Hands turn a lathe chuck's key by this cross handle. It passes through a 10.1 mm hole across the key's shank, which is 19 mm in diameter, and sits centred there under the point of an M6 set screw.

In daily use one person pushes with 400 N a hand, in opposite directions, hands 150 mm apart. Now and then somebody leans on both ends until the key sees 160 N m, and the handle must come back straight. It gets dropped, and it is held with oily hands among chips. It has to slide into the shank at assembly, and be replaceable. The yearly number is 3,000.

With hands 150 mm apart, the bar is made 170 mm long so that they don't slip off its ends.

The worst bending is where the bar leaves the shank. Pushed at both ends, 160 N m takes 160/0.17 = 941 N an end. That acts 75.5 mm from the shank's side: 71 N m on a section modulus of 98 mm³, or about 720 MPa. Mild steel would stay bent, so the bar is 42CrMo4, hardened and tempered.

The diameter is 10 mm, which slides through the 10.1 mm hole. Bright bar comes to that size, so only the ends are turned: faced, and chamfered by 1 mm to spare the hands and to start in the hole. The bar is plain along its length, so the set screw can clamp it anywhere. Blackening keeps off rust.

The part in CadQuery (millimetres):

```python
"""Key bar."""

import cadquery as cq

BAR_D = 10
BAR_L = 170
KEY_CHAMFER = 1

result = (
    cq.Workplane("XY")
    .circle(BAR_D / 2)
    .extrude(BAR_L / 2, both=True)
    .faces("<Z or >Z")
    .edges()
    .chamfer(KEY_CHAMFER)
)
```
